Please design the upper body shell of a 101 g folding quadcopter; 200,000 a year. Coordinates: x forward, z up from the floor.

- Four arms turn on vertical axes at x 37.2, y ±21.3 and x -32.7, y ±20.6. Their eyes are 3.9 mm bore and 7 mm deep, with tops at z 38.8 (front) and 15.5 (rear).
- The lower shell has 3.9 mm seats, 0.4 deep, on those axes below decks at z 31.7 and 8.4, with 1.9 mm holes through.
- Front arm roots carry springy ridges at 5.9 mm radius, 116° to either side of the arm. They need something to click against with the arm at 62° and 172° from the nose.
- A flight board, 50 x 28 x 0.8, hangs with its underside at z 35.2, centred on x 4; holes at ±17.5, ±10.8.
- Its switch key, at x 15.8, tops out at z 37.5 and must be pressed from outside.
- Red lights show through a 22 x 4 slot at x -7.6 and a 12.6 x 4.2 tail opening at z 33.3.
- The battery, 26.4 wide with its top at z 25.3, slides in from the tail and must be held down.
- Two 0.55 mm motor leads run from each arm to the board and must be gripped on the way.
- The seam with the lower shell and its nose insert runs at z 15.6 behind x -19, 17.3 from x -16 to -10.5, 28.4 from x -10 to 14.2, 38.9 from there to x 59, and 42 ahead of x 70.

It gets dropped from 1 m.

I mould it in ABS, which takes knocks and lets thin tongues flex, with a 1.1 mm skin.

The arms need pivots and the shells need joining, so one feature does both. Four 3.7 mm posts run through the arm eyes into the lower shell's seats, each cored 1.35 mm for a 1.7 mm thread-forming screw. A rib beside each post stops 0.1 mm over the arm's root and keeps it from rocking. Cam walls at the front posts stand 0.5 mm into the ridges' path, with a steep flank to hold and a shallow ramp to lead in.

The power button is cut from the roof: an 8.4 mm disc on a 3.2 mm neck, with a 0.8 mm slot round it. Its plunger ends 0.1 mm over the switch key, so no separate button is needed.

Two bosses take the board's screws and two have pins that locate it. Everything draws vertically except the tail opening, which needs one slide.

CAD program (CadQuery, mm):

```python
"""Top shell."""

import math
import cadquery as cq

SIDES = (1, -1)
WALL = 1.1  # skin
THIN = 1.0  # ribs beside the posts
DRAFT = 1.0
FINE_DRAFT = 0.6  # ribs, posts and bores
PLAY = 0.1
SHELL_SCREW, SMALL_SCREW = (1.7, 6), (1.4, 4)
SHELL_PILOT = 1.35
SMALL_PILOT = 1.1
FRONT_HINGE, FRONT_OPEN, FRONT_FOLDED, FRONT_Z = (37.2, 21.3), 62, 172, 40.3
REAR_HINGE, REAR_OPEN, REAR_FOLDED, REAR_Z = (-32.7, 20.6), 122, 7.5, 17.0
FOLDS = ((FRONT_HINGE, FRONT_OPEN, FRONT_FOLDED, FRONT_Z), (REAR_HINGE, REAR_OPEN, REAR_FOLDED, REAR_Z))
POST_D = 3.7
SEAT_DEPTH = 0.4
ROOT_PLAY = 0.1
RIDGE_ANGLE, RIDGE_R, RIDGE_LAND, CLICK = 116, 5.9, 0.5, 0.5  # each arm's root has two ridges that click into a cam wall
HOLD_FLANK, LEAD_IN, CAM_R = 75, 15, 7.2
RIDGE_ROOM = 2 * (RIDGE_R + PLAY)
ROOT_TOP = -1.5
ROOT_BOTTOM = -8.5
WEB_T = 1.2
LEAD_PINCH = 0.5
LEAD_FORKS = (((32.6, 15.6, 39.6), 250), ((-23.8, 14, 31), 0))
HULL = ((-46, 12.5), (-30, 17.4), (-10, 18.6), (14.5, 18.8), (22.7, 26.7), (40, 26.7), (59.8, 23.8), (70.8, 15.1))
NOSE_BOW = 2.3
ROOF = ((-50, 39.6, 11.8), (-25, 42.2, 12.6), (0, 44.1, 13.4), (25, 45.2, 14.2), (50, 45.2, 14.8), (75, 44.3, 15.2))
ROOF_CROWN, ROOF_SLOPE, ROOF_EDGE_R = 0.6, 0.27, 0.8
TAIL_X, TAIL_Z, TAIL_LEAN, TAIL_KNEE, TAIL_R = -45.2, 25.5, 10, 39.5, 9
SHOULDER = ((-45, 13.6), (-35.2, 25.3), (-21.6, 26.6), (-12.3, 19.9), (-9.5, 19.2))
SHOULDER_EDGE, SHOULDER_SLOPE, SHOULDER_RAKE = (26, 22.9), 36, 13
GROOVE_X, GROOVE_W, GROOVE_DEPTH = (-29, -27.2, -25.4), 0.6, 0.5
FRONT_LID_Z, REAR_LID_Z = FRONT_Z + ROOT_TOP + ROOT_PLAY, REAR_Z + ROOT_TOP + ROOT_PLAY
FRONT_DECK_Z, REAR_DECK_Z = FRONT_Z + ROOT_BOTTOM - ROOT_PLAY, REAR_Z + ROOT_BOTTOM - ROOT_PLAY
WAIST_Z, WAIST_X, BROW_Z = 28.4, (-10, 14.2), 42
SEAM = ((-60, REAR_LID_Z), (-19, REAR_LID_Z), (-16, REAR_Z + 0.3), (WAIST_X[0] - 0.5, REAR_Z + 0.3), (WAIST_X[0], WAIST_Z), (WAIST_X[1], WAIST_Z), (WAIST_X[1] + 0.3, FRONT_LID_Z), (59, FRONT_LID_Z), (70, BROW_Z), (90, BROW_Z))
BUTTON_X, BUTTON_D, BUTTON_GAP, BUTTON_NECK, BUTTON_ROOT = 13.3, 8.4, 0.8, 3.2, 7.0
STRIP_X, STRIP_SIZE = -7.6, (22, 4)
WINDOW_Z, WINDOW_SIZE = 33.3, (12.6, 4.2)
HEEL_Z = 6.3
BOARD_T = 0.8
BOARD_X = 4
BOARD_Z = 35.2
BOARD_HOLES = (17.5, 10.8)
SWITCH_X = 15.8
SWITCH_SIZE = (5.2, 5.2, 0.8)
SWITCH_KEY = (2.0, 0.7)
BATTERY_W = 26.4
BAY_Y = BATTERY_W / 2 + 0.2


def tan(angle):
    return math.tan(math.radians(angle))


def polar(radius, angle, centre=(0, 0)):
    return centre[0] + radius * math.cos(math.radians(angle)), centre[1] + radius * math.sin(math.radians(angle))


def both_sides(half):
    """The closed outline of a left half, anticlockwise."""
    return [(x, -y) for x, y in half] + list(half)[::-1]


def oblong(x0, x1, y0, y1):
    (x0, x1), (y0, y1) = sorted((x0, x1)), sorted((y0, y1))
    return [(x0, y0), (x1, y0), (x1, y1), (x0, y1)]


def inset(points, by):
    """The polygon with every side moved inward."""
    corners = [cq.Vector(x, y, 0) for x, y in points]
    turn = math.copysign(1, sum(a.cross(b).z for a, b in zip(corners, corners[1:] + corners[:1])))
    normals = [cq.Vector(0, 0, turn).cross(b - a).normalized() for a, b in zip(corners, corners[1:] + corners[:1])]
    return [(c + (m + n) * (by / (1 + m.dot(n)))).toTuple()[:2] for c, m, n in zip(corners, normals[-1:] + normals, normals)]


def level(z):
    return cq.Workplane("XY", origin=(0, 0, z))


def nosed(half, by, z):
    """A symmetric outline whose front is a shallow arc."""
    points = inset(both_sides(half), by)
    right, left = points[: len(half)], points[len(half) :]
    return level(z).polyline([*left, *right]).threePointArc((right[-1][0] + NOSE_BOW, 0), left[0]).close().val()


def block(points, z0, z1, draft):
    """A prism from z0 to z1 that narrows toward z1 by the draft."""
    return (
        level(z0)
        .polyline(points)
        .close()
        .workplane(offset=z1 - z0)
        .polyline(inset(points, abs(z1 - z0) * tan(draft)))
        .close()
        .loft(ruled=True)
    )


def turned(at, profile):
    """A profile (radius, z) revolved about an upright axis."""
    return cq.Workplane("XZ", origin=(*at, 0)).polyline(profile).close().revolve(360, (0, 0, 0), (0, 1, 0))


def peg(at, d, z0, z1, draft=0.0):
    """A round peg or hole of diameter d at z0 that narrows toward z1 by the draft."""
    return turned(at, [(0, z0), (d / 2, z0), (d / 2 - abs(z1 - z0) * tan(draft), z1), (0, z1)])


def pilot(at, d, z0, z1, lead=0.3):
    """A cored hole with a lead-in at its mouth z0."""
    return turned(at, [(0, z0), (d / 2 + lead, z0), (d / 2, z0 + math.copysign(lead, z1 - z0)), (d / 2, z1), (0, z1)])


def under_roof(depth):
    """All that lies deeper than this under the roof: a crowned band between two sloping facets."""
    sections = []
    for x, top, band in ROOF:
        edge, eaves = top - depth - ROOF_CROWN, top - depth - ROOF_CROWN - (32 - band) * ROOF_SLOPE
        sections.append(
            cq.Workplane("YZ", origin=(x, 0, 0))
            .polyline([(band, edge), (32, eaves), (32, 0), (-32, 0), (-32, eaves), (-band, edge)])
            .threePointArc((0, top - depth), (band, edge))
            .close()
            .val()
        )
    return cq.Workplane(obj=cq.Solid.makeLoft(sections))


def ahead_of_tail(depth):
    """All that lies ahead of the leaning tail face, which rounds over into the roof."""
    foot, knee = (TAIL_X + depth - TAIL_Z * tan(TAIL_LEAN), 0), TAIL_KNEE - depth
    return (
        cq.Workplane("XZ")
        .polyline([foot, (90, 0), (90, knee + 34), (foot[0] + knee * tan(TAIL_LEAN), knee)])
        .close()
        .extrude(40, both=True)
        .edges(cq.selectors.NearestToPointSelector((TAIL_X, 0, knee)))
        .fillet(TAIL_R - depth)
    )


def under_seam():
    return cq.Workplane("XZ").polyline([(SEAM[0][0], -20), *SEAM, (SEAM[-1][0], -20)]).close().extrude(60, both=True)


def beyond(origin, normal):
    """A slab that stands on a sloping plane."""
    return cq.Workplane(cq.Plane(origin=origin, normal=normal)).rect(200, 200).extrude(50)


def canopy(depth):
    """The top shell's outside, or the same surface so much deeper."""
    low, high = HEEL_Z - depth, 47
    outline = both_sides([*SHOULDER[:-1], (SHOULDER[-1][0] + 2 * depth, SHOULDER[-1][1] - 0.5 * depth)])
    shoulders = block(inset(outline, depth - (REAR_LID_Z - low) * tan(DRAFT)), low, 31, DRAFT)
    for side in SIDES:
        normal = cq.Vector(0, side * tan(SHOULDER_SLOPE), 1).normalized()
        shoulders = shoulders.cut(beyond(cq.Vector(0, side * SHOULDER_EDGE[0], SHOULDER_EDGE[1]) - normal * depth, normal))
    shoulders = shoulders.cut(beyond((TAIL_X, 0, TAIL_Z + 1.2 - depth), (-tan(SHOULDER_RAKE), 0, 1)))

    hull = [nosed(HULL, depth + (z - FRONT_LID_Z) * tan(DRAFT), z) for z in (TAIL_Z - depth, high)]
    body = cq.Workplane(obj=cq.Solid.makeLoft(hull, True)).intersect(under_roof(depth)).intersect(ahead_of_tail(depth))
    if depth == 0:
        flanks = body.faces().filter(lambda face: abs(face.normalAt().z) < 0.05).edges().vals()
        roof = body.faces().filter(lambda face: face.normalAt().z > 0.05).edges()
        body = roof.filter(lambda edge: any(edge.isSame(other) for other in flanks)).fillet(ROOF_EDGE_R)
    return body.union(shoulders)


def hinge_at(fold, side):
    return fold[0][0], side * fold[0][1]


def on_rim(angle, way, steps, centre=(0, 0)):
    """Points (radius, distance along the rim) counted from an angle."""
    return [polar(radius, angle + way * math.degrees(along / RIDGE_R), centre) for radius, along in steps]


def catch(fold, side, z0, z1):
    """A cam wall that stands on z0. One ridge rides up a ramp and drops behind its steep flank when the arm opens, the other when it folds."""
    (_, opened, folded, _), centre = fold, hinge_at(fold, side)
    way, room, tip, flank = side * math.copysign(1, folded - opened), RIDGE_ROOM / 2, RIDGE_R - CLICK, CLICK / tan(HOLD_FLANK) + 0.07
    end = flank + RIDGE_LAND + (room - tip) / tan(LEAD_IN)
    steps = [(room, 0.04), (tip, flank), (tip, flank + RIDGE_LAND), ((tip + room) / 2, (flank + RIDGE_LAND + end) / 2), (room, end), (CAM_R, end), (CAM_R, end / 2), (CAM_R, 0)]
    outline = on_rim(side * opened - way * RIDGE_ANGLE, way, steps, centre) + on_rim(side * folded + way * RIDGE_ANGLE, -way, steps, centre)[::-1]
    return block(outline, z1, z0, -FINE_DRAFT)


def lead_fork(end, side, reach):
    """The slotted rib that grips an arm's two leads before they reach the flight board."""
    (x, y, z), heading = LEAD_FORKS[end]
    return (
        block(oblong(-WEB_T / 2, WEB_T / 2, -2 * side, reach * side), -1.4, 15, -FINE_DRAFT)
        .cut(block(oblong(-1, 1, -LEAD_PINCH / 2, LEAD_PINCH / 2), 1.2, -2, -FINE_DRAFT))
        .cut(cq.Workplane("YZ").polyline([(0, -0.55), (-0.95, -1.5), (0.95, -1.5)]).close().extrude(1, both=True))
        .rotate((0, 0, 0), (0, 0, 1), side * heading)
        .translate((x, side * y, z))
    )


def board_posts():
    """Two screws and two pins carry the flight board."""
    spots = [(BOARD_X + a * BOARD_HOLES[0], b * BOARD_HOLES[1]) for a, b in ((1, 1), (-1, -1), (1, -1), (-1, 1))]
    return spots[:2], spots[2:]


def button_outline(grow):
    """The button's disc and neck, drawn up through the roof."""
    neck = cq.Workplane("XY", origin=(BUTTON_ROOT, 0, 42)).box(BUTTON_X - BUTTON_ROOT, BUTTON_NECK + 2 * grow, 5, centered=(False, True, False))
    return cq.Workplane("XY", origin=(BUTTON_X, 0, 42)).circle(BUTTON_D / 2 + grow).extrude(5).union(neck)


board_top = BOARD_Z + BOARD_T
screws, pins = board_posts()

inside = cq.Workplane("XY")
for side in SIDES:
    # Hinge posts, each with a rib that bears on the arm's root
    for fold, deck, lid in zip(FOLDS, (FRONT_DECK_Z, REAR_DECK_Z), (FRONT_LID_Z, REAR_LID_Z)):
        (x, y), end, top = hinge_at(fold, side), deck - SEAT_DEPTH, lid + 15
        inside = inside.union(turned((x, y), [(0, end), (POST_D / 2 - 0.3, end), (POST_D / 2, end + 0.3), (POST_D / 2 + (top - end) * tan(FINE_DRAFT), top), (0, top)]))
        inside = inside.union(block(oblong(x - THIN / 2, x + THIN / 2, y, side * 28), lid, top, -FINE_DRAFT))
    inside = inside.union(catch(FOLDS[0], side, 46, FRONT_DECK_Z + 1))
    # Slotted ribs that grip the motor leads
    for end, reach in enumerate((2, 4)):
        inside = inside.union(lead_fork(end, side, reach))
    # Ribs that hold the battery down, and the walls that close the shoulders
    inside = inside.union(block(oblong(-33, -26, side * 6, side * 7.1), TAIL_Z, 45, -FINE_DRAFT))
    inside = inside.union(block(oblong(WAIST_X[0] - 1.85, WAIST_X[0] - 0.8, side * 15.6, side * 22), REAR_Z + 0.3, 45, -FINE_DRAFT))
    # Pad behind the grooves
    inside = inside.union(block(oblong(GROOVE_X[0] - 1.2, GROOVE_X[-1] + 1.2, side * 24.4, side * 28), REAR_LID_Z, 30, -FINE_DRAFT))
# Board bosses and the button's plunger
for at in screws + pins:
    inside = inside.union(peg(at, 3.2, board_top, 46, -DRAFT))
inside = inside.union(peg((BUTTON_X, 0), BUTTON_D - 0.6, 43.3, 46))
inside = inside.union(peg((SWITCH_X, 0), 2.0, board_top + SWITCH_SIZE[2] + SWITCH_KEY[1] + PLAY, 46, -DRAFT))
inside = inside.intersect(canopy(WALL / 2))

grooves = cq.Workplane("XY")
for x in GROOVE_X:
    grooves = grooves.union(block(oblong(x - GROOVE_W / 2, x + GROOVE_W / 2, -30, 30), REAR_LID_Z - 1, SHOULDER_EDGE[1] + 2, -FINE_DRAFT))
grooves = grooves.cut(block(inset(both_sides(SHOULDER), GROOVE_DEPTH - tan(DRAFT)), REAR_LID_Z - 1, SHOULDER_EDGE[1] + 2, DRAFT))

part = (
    canopy(0)
    .cut(canopy(WALL))
    .cut(under_seam())
    .cut(block(oblong(-60, -38, -BAY_Y, BAY_Y), TAIL_Z, 10, -DRAFT))
    .cut(grooves)
    .union(inside)
)
for side in SIDES:
    for fold, deck in zip(FOLDS, (FRONT_DECK_Z, REAR_DECK_Z)):
        part = part.cut(pilot(hinge_at(fold, side), SHELL_PILOT, deck - SEAT_DEPTH, deck - SEAT_DEPTH + SHELL_SCREW[1]))
for at in screws:
    part = part.cut(pilot(at, SMALL_PILOT, board_top, board_top + SMALL_SCREW[1] + 0.5))
for at in pins:
    part = part.union(turned(at, [(0, BOARD_Z - 0.6), (0.45, BOARD_Z - 0.6), (0.65, BOARD_Z - 0.3), (0.65, board_top + 0.1), (0, board_top + 0.1)]))
# The power button is a tongue of the roof
part = part.cut(button_outline(BUTTON_GAP).cut(button_outline(0)))
part = part.cut(turned((BUTTON_X, 0), [(0, 44.55), (2.6, 44.55), (3.8, 45.4), (0, 45.4)]))
# Openings of the light strip and the tail window
part = part.cut(cq.Workplane("XY", origin=(STRIP_X, 0, 39)).slot2D(*STRIP_SIZE).extrude(8))
part = part.cut(cq.Workplane("YZ", origin=(TAIL_X - 1, 0, WINDOW_Z)).rect(*WINDOW_SIZE).extrude(6).edges("|X").fillet(0.6))

result = part
```
